- Drives a robot's carriage along a rack, at up to 2 m/s, round the clock.
- Datum: the gearbox's mounting face, with distances down the shaft.
- Shaft: 16 mm, from a shoulder at 8 mm to its end at 36 mm. Key 5 mm wide, 22 mm long, standing 10 mm from the axis. M5 thread in the end, for a countersunk screw with a washer 21 mm across and 3.5 mm thick.
- Rack: module 2, 20 degrees, pitch line 24 mm from the axis, from 30 to 44 mm. At 44 mm lies the beam, which nothing may touch.
- The drive is lifted out through a 56 mm hole with the pinion on it, and shifts 1.5 mm each way to set the mesh.
- Peak force at the rack: 1,410 N, in both directions.
- Greased; some dust. 300 a year.

A pitch line 24 mm from the axis at module 2 means 24 teeth. Their tips are 52 mm across, which passes the 56 mm hole even with the drive shifted 1.5 mm.

The toothed rim is 14 mm wide and ends at 43 mm, 1 mm short of the beam. It meets the rack over 13 mm, so the tooth root sees 1,410 / (13 × 2 × 0.337) = 161 MPa. C45 takes that, and the reversing, dusty duty is the reason to induction-harden the teeth. They are cut 0.1 mm thin for backlash.

A 30 mm hub reaches back to the shaft's shoulder and gives the key its full 22 mm. The bore ends at 36.5 mm, half a millimetre past the shaft, so the washer clamps the pinion and not the shaft. A 22 mm recess hides washer and screw.

The blank is turned, the keyway broached and the teeth hobbed on the bore. The bore is ground after hardening.

The model, in CadQuery:

```python
"""Pinion."""

import math
import cadquery as cq

LEAD_IN = 0.5
GUIDE_H = 24
MODULE = 2
PINION_TEETH = 24
BACKLASH = 0.1
TOOTH = math.pi * MODULE
PINION_W = 14
SHAFT_D = 16
SHAFT_SHOULDER = 8
KEY_W = 5
KEYWAY_TO = 10.3
HUB_D = 30
WASHER_SEAT = 36.5
SEAT_D = 22
X_PLATE_T = 20
X_PLATE_TOP = GUIDE_H + X_PLATE_T


def turned(profile):
    """A body of revolution about z, from its corners as (diameter, z)."""
    return (
        cq.Workplane("XZ")
        .polyline([(d / 2, z) for d, z in profile])
        .close()
        .revolve(360, (0, 0, 0), (0, 1, 0))
    )


def polar(r, degrees):
    return r * math.cos(math.radians(degrees)), r * math.sin(math.radians(degrees))


def spur(teeth, backlash):
    """An involute wheel of 20 degrees, with a tooth on +x."""
    pitch = MODULE * teeth / 2
    base, root, tip = pitch * math.cos(math.radians(20)), pitch - 1.25 * MODULE, pitch + MODULE
    involute = lambda r: math.tan(math.acos(base / r)) - math.acos(base / r)
    half = lambda r: math.degrees((TOOTH / 2 - backlash) / 2 / pitch + involute(pitch) - involute(max(r, base)))
    radii = [base + (tip - base) * k / 4 for k in range(5)]
    wheel = cq.Workplane("XY").moveTo(*polar(root, -half(root)))
    for k in range(teeth):
        mid, step = 360 * k / teeth, 360 / teeth
        wheel = (
            wheel.lineTo(*polar(base, mid - half(base)))
            .spline([polar(r, mid - half(r)) for r in radii[1:]], includeCurrent=True)
            .threePointArc(polar(tip, mid), polar(tip, mid + half(tip)))
            .spline([polar(r, mid + half(r)) for r in radii[-2::-1]], includeCurrent=True)
            .lineTo(*polar(root, mid + half(root)))
            .threePointArc(polar(root, mid + step / 2), polar(root, mid + step - half(root)))
        )
    return wheel.close()


PINION_Z = (X_PLATE_TOP - 1 - PINION_W, X_PLATE_TOP - 1)


def hub_bore(end):
    """The pinion's bore, with the seat of the washer that draws it onto the shaft."""
    return [(0, SHAFT_SHOULDER), (SHAFT_D + 2 * LEAD_IN, SHAFT_SHOULDER), (SHAFT_D, SHAFT_SHOULDER + LEAD_IN), (SHAFT_D, WASHER_SEAT), (SEAT_D, WASHER_SEAT), (SEAT_D, end), (0, end)]


def hub_to(z):
    return [(0, SHAFT_SHOULDER), (HUB_D - 2 * LEAD_IN, SHAFT_SHOULDER), (HUB_D, SHAFT_SHOULDER + LEAD_IN), (HUB_D, z), (0, z)]


teeth = spur(PINION_TEETH, BACKLASH).extrude(PINION_W).translate((0, 0, PINION_Z[0]))
keyway = cq.Workplane("XY").box(KEYWAY_TO, KEY_W, WASHER_SEAT, centered=(False, True, False))
pinion = (
    turned(hub_to(PINION_Z[0]))
    .union(teeth)
    .cut(turned(hub_bore(PINION_Z[1])))
    .cut(keyway)
)

result = pinion
```
